A moving pulley in a weight support rides on two vertical rods. The part wanted here is fixed to the column and holds the bushes in which those rods slide.

- Rods: 12 in diameter, 23 to either side of the middle, 160 long between two plates. Each rod has a 15 mm buffer at both ends.
- Travel: 35 up and 35 down, ended by the buffers meeting the part.
- Bushes: linear ball bushes, 21 outside, 57 long.
- Column web: flat, 55 behind the rods, with two 9 mm holes 18 above and below mid height.
- Tension springs pass 38 to either side of the middle.
- Travel sensor on the front: two M4 screws, 24 above and below mid height.
- Should one spring break, the other pulls with 1130 N, 59 off centre.

Required: 80 a year.

The rods and buffers settle the height: 160 − 2 × (35 + 15) = 60 mm, which also covers the 57 mm bushes.

Width is tight. The springs leave 38 mm to either side, so I make the block 72 mm wide and keep 2 mm clear. Only 2.5 mm of wall then remains outside each bush. A press fit would stretch that wall and distort the bore, so the bores are 21.03 mm and the bushes are bonded in.

I mill it from 6061-T6 in one piece, reaching from 17 mm in front of the rods back to the web, so no separate bracket can bend or shift.

Two M8 screws come through the web into 18 mm deep threads. With one spring broken, 1130 N × 59 mm over their 36 mm spacing puts 1.9 kN across each, which M8 carries. The sensor's M4 threads lie on the centre line, in the solid metal between the bushes.

CAD program (CadQuery, mm):

```python
"""Guide block."""

import cadquery as cq

WEB_Y = 140
RELIEF_Y = 85
RELIEF_TRAVEL = 35
RELIEF_BUFFER = 15
FORK_X = 23
GUIDE_L = 160
TRAVEL_BOLTS = [(0, -24), (0, 24)]

guide = (
    cq.Workplane("XY", origin=(0, -17, 0))
    .box(
        72,
        WEB_Y - RELIEF_Y + 17,
        GUIDE_L - 2 * (RELIEF_TRAVEL + RELIEF_BUFFER),
        centered=(True, False, True),
    )
    .edges("|Z")
    .fillet(4)
    .faces(">Z")
    .workplane(origin=(0, 0, 0))
    .pushPoints([(-FORK_X, 0), (FORK_X, 0)])
    .hole(21.03)  # linear bushes LM12LUU, bonded in
    .faces(">Y")
    .workplane(origin=(0, 0, 0))
    .pushPoints([(0, v) for v in (-18, 18)])
    .hole(8, 18)
    .faces("<Y")
    .workplane(origin=(0, 0, 0))
    .pushPoints(TRAVEL_BOLTS)
    .hole(4, 11)
)

result = guide
```
